A gate operator is freed by turning a knob half a turn. We need the fixed part that carries the knob on the case's front, 4,000 a year, outdoors. Heights start at the case's face; the knob's axis is the origin, x to the right.

- Case: M5 threads at (0, ±15).
- Push rod, 6 mm, at (18, 0). It passes through and needs guiding sideways.
- Knob: 48 mm across, lower edge at 8.4. Its bore is 12.2 mm there and narrows outward by 0.6° a side.
- A thrust bearing on the knob ends at 29.5. There a 28 mm end washer with an M5 screw must be held.
- A lug under the knob, 90° wide, between 6.2 and 9.8 mm radius, reaches down to 4.4. It must meet a stop at both ends of the half turn.
- The rod pushes the knob outward with up to 1.3 kN.

Knob, rod and stop all need one fixed base, so this is a single die casting in A380: a plate 58 mm across with a post in the middle. Only the holes and the thread are machined.

The post is 12 mm at its root and has the same 0.6° taper as the knob's bore, so draft costs no extra play. It is cast solid over its whole length. An M5 thread in its top holds the washer at 29.5 mm.

A recess 4 mm deep takes most of the screw heads' height and a 90° stop. With the knob's 90° lug, that leaves half a turn. The 6.2 mm hole through the recess's floor guides the rod.

The post's root is the weak spot. 1.3 kN at 18 mm bends it with 23 Nm, about 138 MPa, and the pull along it adds 12 MPa. Together they make 150 MPa, 6% below the yield, near 160 MPa. That is why no core hollows the post from behind: with a 6.4 mm core in it the root would bend with 150 MPa and be pulled with 16, and pass the yield by 4%. So thick a post can have pores, but mostly in its middle, where bending loads it least. 150 MPa is still close to the yield, so this must be tested first.

The part in CadQuery (millimetres):

```python
"""Release body."""

from math import cos, radians, sin
import cadquery as cq

PITCH = {4: 0.7, 5: 0.8, 6: 1, 8: 1.25, 10: 1.5, 12: 1.75, 16: 1.5}
TAP_DEPTH = dict(case=13, flange=11.5, release=9.5, angle=16, tie=11.5, stud=13.5, lug=9, ear=12, vent=8, clutch=23.5, pinion=20, knob=10.5)
OUT_X = -40
RELEASE_X, RELEASE_D, RELEASE_T, RELEASE_FLOOR = -58, 58, 8, 4
KNOB_D = 48
RELEASE_SCREW_R = 15
POST_D = 12
KNOB_HUB_D = 20
HUB_TOP = 25.5
KNOB_BEARING = (12, 26, 4)
POST_TOP = HUB_TOP + KNOB_BEARING[2]
ROD_HOLE = 6.2
ROD_R = OUT_X - RELEASE_X


def tapped(body, at, d, depth):
    """A blind thread, drilled three pitches deeper."""
    top = cq.Workplane("XY", origin=at)
    return (
        body.copyWorkplane(top).circle(d / 2).cutBlind(-depth)
        .copyWorkplane(top).circle((d - PITCH[d]) / 2).cutBlind(-(depth + 3 * PITCH[d]))
    )


def sector(r0, r1, first, last, z, draft):
    """Extrudes a part of a ring, between two angles, from z[0] to z[1]."""
    def polar(r, a):
        return r * cos(radians(a)), r * sin(radians(a))

    middle = (first + last) / 2
    return (
        cq.Workplane("XY", origin=(0, 0, z[0]))
        .moveTo(*polar(r0, first))
        .lineTo(*polar(r1, first))
        .threePointArc(polar(r1, middle), polar(r1, last))
        .lineTo(*polar(r0, last))
        .threePointArc(polar(r0, middle), polar(r0, first))
        .close()
        .extrude(z[1] - z[0], taper=draft)
    )


def release_casting():
    recess = (
        cq.Workplane("XY", origin=(0, 0, RELEASE_T))
        .workplane(invert=True)
        .circle((KNOB_D - 2) / 2)
        .extrude(RELEASE_T - RELEASE_FLOOR, taper=5)
    )
    post = (  # solid, since a cored root would yield under the rod's push
        cq.Workplane("XY", origin=(0, 0, RELEASE_FLOOR))
        .circle(POST_D / 2)
        .extrude(POST_TOP - RELEASE_FLOOR, taper=0.6)
    )
    stop = sector(POST_D / 2 - 2, KNOB_HUB_D / 2, 135, 225, (RELEASE_FLOOR, RELEASE_T), 2)  # the knob's stop, clear of its hub
    return (
        cq.Workplane("XY")
        .circle(RELEASE_D / 2)
        .extrude(RELEASE_T, taper=2)
        .cut(recess)
        .union(post)
        .union(stop)
    )


body = (
    release_casting()
    .copyWorkplane(cq.Workplane("XY"))
    .pushPoints([(ROD_R, 0)])
    .circle(ROD_HOLE / 2)
    .cutBlind(RELEASE_T)
    .copyWorkplane(cq.Workplane("XY"))
    .pushPoints([(0, -RELEASE_SCREW_R), (0, RELEASE_SCREW_R)])
    .circle(5.5 / 2)
    .cutBlind(RELEASE_T)
)

result = tapped(body, (0, 0, POST_TOP), 5, TAP_DEPTH["knob"])
```
